At the end of a small crane's telescopic boom, two side plates hold the rope sheaves. This is the right-hand one. Datum: the upper sheave's axis; forward and up are positive.

- Boom: a steel box section, 70 mm wide, from 5 to 110 mm up. Its end is cut at 30°, from 39 mm behind the datum at the bottom to 21 mm ahead at the top. The plate is welded to its side.
- 16 mm pins at (0, 0), (0, −80) and, for the telescope cylinder, (−18, 77).
- 6 mm rope-keeper pins at (28.3, 28.3) and (37.6, −93.7). The sheaves are 72 mm across.
- A cable with a 16 mm grommet, made for 4.76 mm sheet, passes through at (22, 83).
- A roof plate lies on top, at 110 mm.
- Loads: 7.5 kN from the cylinder, shared with the other side; 0.93 kN of rope tension at proof load.
- 40 a year.

Everything here lies in one plane, so a flat plate is enough. It is laser cut from 4.76 mm S355, which welds to the boom and suits the grommet.

The plate is up to 94 mm long at the boom and 235 mm high. Its top is level with the boom for the roof plate, and its rear edge, 45 mm behind the datum, overlaps the boom's side for welding. It reaches 45 mm below the lower pin, so the 72 mm sheave stays behind the plate. The chin's corners have a 34 mm radius, which still leaves about 8 mm of metal round the lower keeper's hole. The front edge leans back towards the top.

Half the cylinder's force on a 16 mm pin gives 3,750 / (16 × 4.76) = 49 MPa of bearing pressure, even if the boom's wall carries none.

The pin holes are drilled and reamed after welding, in line with the opposite plate, because welding would pull finished holes out of line.

The model, in CadQuery:

```python
"""Right head cheek. Here x points to the rear and y up, and the upper sheave's axis is at (-336, 1485)."""

import math
import cadquery as cq

T5 = 4.76
GROMMETS = {"Lead": (16, T5)}  # hole, sheet
SMALL_PIN_D = 16
INNER_BOOM = (70, 105, 3)
BOOM_Z = 1542.5
RAM_Z = 1562
RAM_X = (-318, 915)
HEAD_SHEAVE = (-336, 1485)
GUIDE_SHEAVE_Z = 1405
KEEPER_D, KEEPER_R, KEEPER_ANGLES = 6, 40, {"head": 135, "guide": 200}  # pins that keep the rope in its grooves
HEAD_X = (-385, -291)
HEAD_Z = (1360, BOOM_Z + INNER_BOOM[1] / 2)
HEAD_BROW = (-370, 1520)
HEAD_THROAT = (-300, 1476)
HEAD_CHIN_R = 34
HEAD_WAY = (-358, 1568)  # cable way to the limit switch


def polar(r, angle):
    return r * math.cos(math.radians(angle)), r * math.sin(math.radians(angle))


KEEPERS = {}
for name, (x, y) in (("head", HEAD_SHEAVE), ("guide", (HEAD_SHEAVE[0], GUIDE_SHEAVE_Z))):
    dx, dy = polar(KEEPER_R, KEEPER_ANGLES[name])
    KEEPERS[name] = (x + dx, y + dy)
HEAD_PINS = (HEAD_SHEAVE, (HEAD_SHEAVE[0], GUIDE_SHEAVE_Z), (RAM_X[0], RAM_Z))

(x0, x1), (z0, z1), (throat_x, throat_z) = HEAD_X, HEAD_Z, HEAD_THROAT

# corners (x, y, radius)
corners = [
    (HEAD_BROW[0], z1, 0),
    (x0, HEAD_BROW[1], 200),
    (x0, z0, HEAD_CHIN_R),
    (throat_x, z0, HEAD_CHIN_R),
    (throat_x, throat_z, 12),
    (x1, BOOM_Z - INNER_BOOM[1] / 2, 6),
    (x1, z1, 0),
]

cheek = (
    cq.Workplane("XY")
    .polyline([(x, y) for x, y, _ in corners])
    .close()
    .pushPoints(HEAD_PINS)
    .circle(SMALL_PIN_D / 2)
    .pushPoints([KEEPERS["head"], KEEPERS["guide"]])
    .circle(KEEPER_D / 2)
    .pushPoints([HEAD_WAY])
    .circle(GROMMETS["Lead"][0] / 2)
    .extrude(T5)
)
for x, y, r in corners:
    if r:
        cheek = cheek.edges(cq.selectors.NearestToPointSelector((x, y, T5 / 2))).fillet(r)

result = cheek
```
